Each channel of a 96-channel pipettor draws and pushes air with one of these, through a fixed, greased seal.

Datum: the face on which its head rests, at the zero position; z up.

- Volume: 250 µL within 21 mm of upward travel. It also goes 8.5 mm below zero.
- Carrier plate: 4.6 mm hole, 2.5 mm thick, under the head.
- Above that plate is a 3 mm gap for the head and a 2 mm silicone pad, which must be squeezed by 0.4 mm.
- Guide: 4.1 mm bore, z = -11 to -14.
- Seal: O-ring 4 x 1 mm in a gland 5.7 mm across, z = -14 to -15.15; squeeze about 15%.
- Cylinder: 4.3 mm bore down to a soft mat at z = -51, which must not be touched.
- Axial load: 630 / 96 = 6.6 N at most.
- 4 to 40 °C, damp air.
- 19,200 a year.

At 19,200 a year, heading from wire is quicker than turning a shank out of thicker bar, and wastes less. The head takes only about 2.6 mm of 4 mm wire. The shank is then ground, since the O-ring slides on it. Stainless 304 stands the damp air. Strength decides nothing: 6.6 N on 12.6 mm² is 0.5 MPa.

A 4 mm shank sweeps 12.57 µL per mm, so 250 µL takes 19.9 of the 21 mm. In the gland it leaves 0.85 mm for the 1 mm cord, a 15% squeeze.

The shank is 41 mm long. At the bottom its end is at z = -49.5, 1.5 mm above the mat. At the top it is at -20, still 4.85 mm below the gland.

The end tapers to 3.2 mm over 1.2 mm. The ring's inside is about 3.7 mm in its gland, so the piston enters without cutting it. The head is 1.4 mm high, which squeezes the pad by 0.4 mm, and 5.5 mm wide to rest on the plate round its hole.

CAD program (FreeCAD, mm):

```python
"""Piston."""

import FreeCAD as App
import Part
from FreeCAD import Vector

PISTON_D, PISTON_L, PISTON_HEAD, PISTON_HEAD_T, PISTON_LEAD = 4, 41, 5.5, 1.4, (0.4, 1.2)  # 250 microlitres in 19.9 mm


def turned(*points):
    """A piece turned about z from its half section (radius, z)."""
    outline = [Vector(r, 0, z) for r, z in points]
    face = Part.Face(Part.makePolygon(outline + outline[:1]))
    return face.revolve(Vector(0, 0, 0), Vector(0, 0, 1), 360)


def piston_section(stock=0):
    r, (lead_r, lead_z) = PISTON_D / 2 + stock, PISTON_LEAD
    return [(0, -PISTON_L), (r - lead_r, -PISTON_L), (r, lead_z - PISTON_L), (r, 0), (PISTON_HEAD / 2, 0), (PISTON_HEAD / 2, PISTON_HEAD_T), (0, PISTON_HEAD_T)]


result = turned(*piston_section())
Part.show(result)
```
